Under the right half of a tilting cargo box, the pivot arm and the gap down to the chassis are open to view and spray. Close them with one light piece that tilts with the box. Zero is the pivot axis on the centreline, in mm, box level.

- Floor's underside: 123 up, with 3.4 holes at 60 and 145 out, 262 forward; and at 52 and 145 out, 24 back.
- Arm: 160 to 170 out, with an M4 thread in its outer face, 6 back and 104 up. Its front edge runs from 180 forward and 116 up, by 44 forward and 54 up, to 21 forward and 9 below the axis; its rear edge from 16 back and 116 up, by 2 forward at 70 and at 27 up, to 21 back and 9 up.
- Chassis pivot block: from 175 out. Its crown reaches 28 from the axis; its shoulders are 12 up, to 44 forward and back.
- Deck: 37 up, ending 62 forward.
- Tail cover's edge: 44 back and 33 up, so 55 from the axis.

Stay between 35 and 188 out. The box tilts from 5.6° down to 44° up at the front. Only hands and rain load it. Fifty a year.

A hollow shape with a curved wall and inside bosses, 50 times a year, suits white PA12 printed from powder: no tool, and walls of about 2.5 mm.

It runs from 40 to 180 mm out. It is open at the top, toward the middle, and below round the pivot, so the arm passes through. Over the pivot, the lower edge lies 29 mm above the axis, just over the block's crown. The front wall stands 52 mm forward. From there the underside rises forward at 15°, so it stays above the deck too.

The front wall alone does not keep the front closed: with the box fully up, its lower edge stands 49 mm from the deck's edge, and spray can enter there. So it carries an apron of its own about the axis, 68 mm in outer radius and reaching down to 20 mm below the axis. The deck's edge lies 72 mm from the axis, and 71 at the underside of its 3 mm sheet, so a gap of about 3 mm stays at every tilt. With the box fully up, the apron still ends 3 mm below that sheet. Under the deck it passes the battery by 9 mm and, with the box fully down, stays 13 mm above the slide arm. The side cover, which forms the deck, goes on from the side after the box.

The left skirt can't mirror this front apron: there the boards' box stands in its way, from 53 mm forward and up to 21 mm above the axis. The left skirt's designer is asked to leave the apron off. That side's 49 mm gap stays open until it has a cure of its own.

Behind the pivot, an apron curves about the axis at 52.5 mm radius. Its gap to the tail cover therefore stays at 2.5 mm at every tilt.

Four 9 mm bosses take tapping screws through the floor's holes, and a boss against the arm takes an M4 screw from the side.

The part in build123d (millimetres):

```python
"""Skirt right."""

import math
from build123d import *

THICK = 10
CLEAR = {3: 3.4, 4: 4.5, 5: 5.5, 6: 6.6, 8: 9}
ARM_X = 160
SKIRT_X, SKIRT_WALL = (40, 180), 2.5
SKIRT = [(-319, 123), (-52, 50), (-52, 29), (4, 29), (4, 68), (34, 123)]
SKIRT_SCREWS = [(60, -262), (145, -262), (52, 24), (145, 24)]
SKIRT_SIDE_SCREW = (6, 104)
APRON_R, APRON_ANGLE = 52.5, 30  # about the pivot, so that the gap to the tail cover stays at 2.5
FRONT_APRON_R, FRONT_APRON_LOW = 68, -20  # likewise toward the deck's edge, with the box fully up too
X, Y, Z = Vector(1, 0, 0), Vector(0, 1, 0), Vector(0, 0, 1)
ON, UNDER = (Align.CENTER, Align.CENTER, Align.MIN), (Align.CENTER, Align.CENTER, Align.MAX)
CUT = Mode.SUBTRACT


def at(point, way, across=None):
    """A place whose z points along way."""
    return Plane(origin=point, x_dir=across or (Y if abs(way.X) > 0.9 else X), z_dir=way).location


def circle(radius, count=4, start=45):
    turns = [math.radians(start + 360 * k / count) for k in range(count)]
    return [(radius * math.cos(t), radius * math.sin(t)) for t in turns]


def holes(mouths, out, d, depth):
    """Holes into a face that looks along out."""
    with Locations(*(at(mouth, out) for mouth in mouths)):
        Cylinder(d / 2, depth, align=UNDER, mode=CUT)


def block(x, y, z, mode=Mode.ADD):
    """A box between two values on each axis."""
    with Locations((sum(x) / 2, sum(y) / 2, sum(z) / 2)):
        Box(abs(x[1] - x[0]), abs(y[1] - y[0]), abs(z[1] - z[0]), mode=mode)


def boss(d, low, high, centre=(0, 0), mode=Mode.ADD):
    with Locations((*centre, low)):
        Cylinder(d / 2, high - low, align=ON, mode=mode)


def outline(points, radius=0):
    area = sum(a[0] * b[1] - a[1] * b[0] for a, b in zip(points, [*points[1:], points[0]]))
    with BuildSketch() as sketch:
        Polygon(*(points if area > 0 else points[::-1]), align=None)
        if radius:
            fillet(sketch.vertices(), radius)
    return sketch.sketch


def pad(sketch, axis, low, high, mode=Mode.ADD):
    """Extrudes a sketch between two values along X, Y or Z."""
    plane = Plane.YZ.offset(low) if axis is X else Plane.XZ.offset(-low) if axis is Y else Plane.XY.offset(low)
    extrude(plane * sketch, high - low, dir=axis, mode=mode)


inner, outer = SKIRT_X
top, low = SKIRT[0][1], SKIRT[2][1]
room = [(y + k * SKIRT_WALL, z + j * SKIRT_WALL) for (y, z), (k, j) in zip(SKIRT, ((4, 0), (1, 0.8), (1, 0), (-1, 0), (-1, 0.3), (-1.2, 0)))]
with BuildPart() as skirt:
    block(SKIRT_X, (SKIRT[0][0] + 6, SKIRT[-1][0]), (low, top))  # a land at the thin end
    pad(outline(room), X, inner, outer - SKIRT_WALL, CUT)
    for spot in SKIRT_SCREWS:
        boss(9, top - 34, top, spot)
    with Locations(at((ARM_X + THICK, *SKIRT_SIDE_SCREW), X)):
        Cylinder(5, outer - ARM_X - THICK, align=ON)
    pad(outline(SKIRT), X, inner, outer, Mode.INTERSECT)
    with BuildSketch() as apron:
        Circle(APRON_R)
        Circle(APRON_R - SKIRT_WALL, mode=CUT)
        add(outline([(0, 0), *circle(2 * APRON_R, 1, APRON_ANGLE), (0, 2 * APRON_R)]), mode=Mode.INTERSECT)
        split(bisect_by=Plane.YZ.offset(SKIRT[3][0] - SKIRT_WALL))
    pad(apron.sketch, X, inner, outer)
    root = SKIRT[1][0] + SKIRT_WALL  # the front wall's inner face
    with BuildSketch() as front_apron:
        Circle(FRONT_APRON_R)
        Circle(FRONT_APRON_R - SKIRT_WALL, mode=CUT)
        add(outline([(-2 * FRONT_APRON_R, FRONT_APRON_LOW), (root, FRONT_APRON_LOW), (root, top), (-2 * FRONT_APRON_R, top)]), mode=Mode.INTERSECT)
    pad(front_apron.sketch, X, inner, outer)
    holes([(outer, *SKIRT_SIDE_SCREW)], X, CLEAR[4], THICK)
    holes([(*p, top) for p in SKIRT_SCREWS], Z, 2.3, 9)

result = skirt.part
```
